The robot stands on a welded steel frame. In each of its four sides a cross stiffens the bay between two legs. One diagonal runs through, and the other is made of two of your pieces, one to each side of it.

Measure from the crossing point. The legs' faces are 220 mm to either side. The horizontal rails begin 388 mm above and below. The through diagonal lies 36° from upright, and is 100 mm wide in the plane of the side and 60 mm deep. Yours has the opposite slope, and runs from the diagonal's edge to a leg.

If the arm crashes into its end stop, your piece carries about 41 kN, pull or push. It stands in a damp hall. We need eight a robot, 2,400 a year.

This is a short strut with a weld at each end, so I saw it from S235 box section and paint it with the frame. A section of 100 x 60 x 4 mm has about 1,175 mm², and 41 kN gives 35 MPa. At 322 mm long it is far too stocky to buckle.

The 100 mm side lies in the plane of the cross. Cut upright against the leg, that end is 100 / sin 36° = 170 mm tall and reaches exactly to the rail. A wider section would run into it. The 60 mm depth matches the through diagonal, so the faces lie flush.

The diagonals cross at 72°, so the inner end is mitred 18° from square, and the leg end 54°. Both are plain saw cuts. The piece needs no holes, which matters at 2,400 a year.

The model, in CadQuery:

```python
"""Half brace."""

import math
import cadquery as cq

LEG = 120
LEG_AT = 280
BEAM_W, BEAM_H, BEAM_WALL = 100, 60, 4  # rails and braces
BRACE_ANGLE = 36  # from upright
BAY = 2 * LEG_AT - LEG
BRACE_L = BAY / math.sin(math.radians(BRACE_ANGLE))
BRACE_GAP = BEAM_W / 2 / math.sin(math.radians(2 * BRACE_ANGLE))  # from the crossing to a half brace


def box_tube(wide, high, wall, x0, x1, mitres=(0, 0)):
    """A sawn length of hollow section along x."""
    length = x1 - x0 + 2 * wide
    section = cq.Workplane("YZ", origin=(x0 - wide, 0, 0))
    outer = section.rect(wide, high).extrude(length).edges("|X").fillet(2 * wall)
    inner = section.rect(wide - 2 * wall, high - 2 * wall).extrude(length).edges("|X").fillet(wall)

    run0, run1 = (wide * math.tan(math.radians(a)) for a in mitres)
    sawn = (
        cq.Workplane("XY")
        .polyline([(x0 - run0, -wide), (x1 - run1, -wide), (x1 + run1, wide), (x0 + run0, wide)])
        .close()
        .extrude(high, both=True)
    )
    return outer.cut(inner).intersect(sawn)


def make_half_brace():
    return box_tube(BEAM_W, BEAM_H, BEAM_WALL, BRACE_GAP, BRACE_L / 2, (90 - 2 * BRACE_ANGLE, 90 - BRACE_ANGLE))


result = make_half_brace()
```
